A tyre shop sticks its own advert on this panel, which stands on top of a rolling rack. Heights are from the underside of the bar that carries it, lengths from the bar's middle.

The bar is a steel angle, 30 x 30 x 3 mm. The panel goes against the inside of its upright leg, which has 6.6 mm holes at ±160 and ±480 mm, 18 mm up. Below 8 mm the angle's root radius spoils the flat. The screws are M6, with 12 mm heads.

Requirements:
- advert area at least 900 x 220 mm;
- top no higher than 330 mm, to pass under a door;
- wind of 75 Pa on either face;
- people walk past it, so no sharp corners;
- rain and sun;
- 2,000 a year, possibly in other outlines for large customers.

A plain sheet, held along its lower edge only, leaves the whole face above the screws free for the advert. I make it 1,040 x 255 mm, with its top at 263.5 mm.

Wind bends it about the screws. Taken pessimistically, with only a 12 mm strip at each screw head working, 75 Pa gives 124 MPa in 1.5 mm sheet. In 1 mm sheet it would be 279, above the 235 MPa yield of S235, so 1.5 mm it is, at 3.1 kg.

The four 6.6 mm holes match the bar and sit 9.5 mm above the lower edge. That edge then stands 8.5 mm up, just clear of the root radius, and the screw heads stay 3.5 mm inside it. The corners have a 12 mm radius.

Laser cutting needs no tool, so another outline is only another file. Powder coat protects the steel and gives the advert a smooth ground.

The part in OpenSCAD (millimetres):

```openscad
// Sign panel, drawn lying flat: x runs along the bar from its middle, and y runs up the panel
// from the screw line, which is 18 mm above the underside of the bar.

$fn = 96;

m6_hole = 6.6;
sign_l = 1040;
sign_h = 255;
sign_r = 12;
sign_t = 1.5;
sign_screws = 4;
sign_pitch = 320;
sign_edge = 9.5;
sign_xs = [for (i = [0 : sign_screws - 1]) (i - (sign_screws - 1) / 2) * sign_pitch];

module sign_panel() {
    linear_extrude(sign_t)
        difference() {
            translate([0, sign_h / 2 - sign_edge])
                offset(r = sign_r)
                    square([sign_l - 2 * sign_r, sign_h - 2 * sign_r], center = true);
            for (x = sign_xs)
                translate([x, 0])
                    circle(d = m6_hole);
        }
}

sign_panel();
```
